A quarter-turn lock pulls a cabinet door against its sponge gasket. The shoe is the sliding face of the lock's arm, which swings in behind a steel post.

Datum: the spindle's axis, and the plane of the post's rear face.
- The spindle ends in an 8 mm square behind that plane.
- The post's near edge is 30 mm from the axis. Its rear face is a lip 10 mm wide, from 30 to 40 mm.
- Locked, the arm points at the post; unlocked, it points along it and must clear it.
- The last 2.5 mm of closing squeeze the gasket. Shut, it pulls on the lip with about 51 N.
- A steel arm behind the shoe gives it strength and copies its outline, which is chosen here.
- It must not scratch the post or need grease. It is used on left and right doors.
- 1,200 a year.

Steel on steel would scratch without grease, so the shoe is acetal. It is laser-cut from 6 mm sheet, and then one ramp is milled.

The arm reaches 42 mm from the axis and so covers the whole lip. On the side that enters first it widens, to 26 mm from the arm's centre line. Unlocked, that side faces the post, and 4 mm of air remain to its edge at 30 mm.

The ramp falls by 11 degrees over the outer 20 mm, which gives 3.9 mm of draw. The gasket needs 2.5 mm, so the shoe also catches a door that is not quite pushed home. The rest of the face is flat: once shut, the gasket's pull cannot turn the lock back.

The square hole is 8.25 mm, to slip over the spindle. Turned by 180 degrees, the same shoe serves the other door.

CAD program (FreeCAD, mm):

```python
"""Cam shoe. Faces the steel cam, on the same square. Its ramp runs in behind the post and draws the door onto its gasket."""

import FreeCAD as App
import Part
from FreeCAD import Vector

PLATE_T = 4.76
SQUARE = 8
CAM_T = PLATE_T
CAM_REACH = 42
CAM_W = 24
RAMP = (6, 26)
RAMP_ANGLE = 11
SHOE_T = 6


def make_lock_cam(t=CAM_T):
    r = CAM_W / 2
    points = [(r, -r), (r, r), (-14, r), (-22, RAMP[1]), (8 - CAM_REACH, RAMP[1]), (-CAM_REACH, r), (-CAM_REACH, -r)]
    outline = Part.makePolygon([Vector(x, y, 0) for x, y in points + points[:1]])
    cam = Part.Face(outline).extrude(Vector(0, 0, -t))
    cam = cam.makeFillet(4, [e for e in cam.Edges if e.BoundBox.ZLength > t / 2])
    side = SQUARE + 0.25
    hole = Part.makeBox(side, side, t + 2, Vector(-side / 2, -side / 2, -t - 1))
    return cam.cut(hole)


# everything above the ramp
above = Part.makeBox(CAM_REACH + CAM_W, RAMP[1] + 10, 10, Vector(-CAM_REACH - 1, RAMP[0] - 10, 0))
above = above.rotated(Vector(0, RAMP[0], 0), Vector(1, 0, 0), -RAMP_ANGLE)

result = make_lock_cam(SHOE_T).cut(above)
Part.show(result)
```
